- Purpose: hold the two bearings of a hollow bevel-gear shaft in a robot's wrist, so that shaft and bearings go in as one unit and the gear can be set along its axis.
- Datum: the gears' crossing point, z = 0.
- Wrist casting: a 100 mm bore from z = 106 to 150, with its face at 150 and six M6 threads on a 117 mm circle from 30°. Setting shims of 0.2 to 0.8 mm, normally 0.5, lie on that face.
- Bearings: 6010 (50 × 80 × 16 mm) at z = 56 to 72 and 146 to 162. The shaft clamps their inner rings from outside, and the outer rings must slide in.
- A 50 × 72 × 8 mm shaft seal follows the first bearing in one of the two places of use.
- In one place, the forearm's 132 mm bore centres on this part between z = 151 and 162.
- Nothing may come nearer than z = 50.
- Gear force about 2.2 kN. 400 a year.

Both bearing seats have to be true to the outside, so a turned and ground sleeve suits better than two bores deep in a casting. I use C45 hollow bar.

The sleeve runs from z = 56 to 162. Its last 25 mm before the flange are 99.96 mm and fit the casting's bore; ahead of that it drops to 97 mm, so it enters easily. The flange starts at 150.5, on the normal shim. It is 11.5 mm thick, with six 6.6 mm holes, and its 131.96 mm rim is also the forearm's spigot.

The bearing seats are 80.01 mm and 16 mm deep, one from each end. Their shoulders face outward, 74 mm apart, and take thrust in both directions. Behind the first seat a 72 mm bore holds the seal. I cut it in every piece, so one part serves both places. The rest of the bore is 68 mm.

The model, in CadQuery:

```python
"""Cartridge."""

import cadquery as cq

PILOT_PLAY = 0.04  # comes off the spigot
EASY = 0.01
SHIM = 0.5
CLEARANCE = {3: 3.4, 4: 4.5, 5: 5.5, 6: 6.6, 8: 9, 10: 11, 12: 13.5, 16: 17.5, 20: 22}
B6010 = (50, 80, 16)  # bore, outside, width
CARTRIDGE_SEAL = (50, 72, 8)
CARTRIDGE_FACE, CARTRIDGE_FLANGE, CARTRIDGE_D = 150, (132, 12), 100
CARTRIDGE_BOLTS = (6, 6, 117, 30)  # count, size, circle, start
TUBE_FRONT = 56
TUBE_CLIP = CARTRIDGE_FACE + CARTRIDGE_FLANGE[1]


def section_of(corners):
    """A turned piece's half section as (radius, z), from corners (diameter, z) or (diameter, z, chamfer)."""
    points = [cq.Vector(c[0] / 2, c[1]) for c in corners]
    out = []
    for k, c in enumerate(corners):
        near = (points[k - 1], points[(k + 1) % len(points)]) if len(c) > 2 else ()
        out += [points[k] + (q - points[k]).normalized() * c[2] for q in near] or [points[k]]
    return [(p.x, p.y) for p in out]


def cartridge_section(outside, flange, front, face, back, bearing, seal):
    """A flanged sleeve with a bearing seat at each end, and a seal's behind the first."""
    _, bearing_outside, width = bearing
    fit, seat, inside, floor = outside - PILOT_PLAY, bearing_outside + EASY, seal[1] - 4, front + width
    step = [(inside, floor + 1 + seal[2]), (seal[1], floor + 1 + seal[2]), (seal[1], floor, 0.5)]
    return [
        (seat, front, 0.5), (outside - 3, front, 0.5), (outside - 3, face - 25), (fit, face - 25, 1),
        (fit, face), (flange, face, 0.5), (flange, back, 1), (seat, back, 0.5),
        (seat, back - width), (inside, back - width), *step, (seat, floor),
    ]


section = cartridge_section(
    CARTRIDGE_D, CARTRIDGE_FLANGE[0] - PILOT_PLAY, TUBE_FRONT, CARTRIDGE_FACE + SHIM, TUBE_CLIP, B6010, CARTRIDGE_SEAL
)
count, size, circle, start = CARTRIDGE_BOLTS

part = cq.Workplane("XZ").polyline(section_of(section)).close().revolve(360, (0, 0, 0), (0, 1, 0))

# screws
part = (
    part.copyWorkplane(cq.Workplane("XY", origin=(0, 0, TUBE_CLIP)))
    .polarArray(circle / 2, start, 360, count)
    .hole(CLEARANCE[size], CARTRIDGE_FLANGE[1] + 1)
)

result = part
```
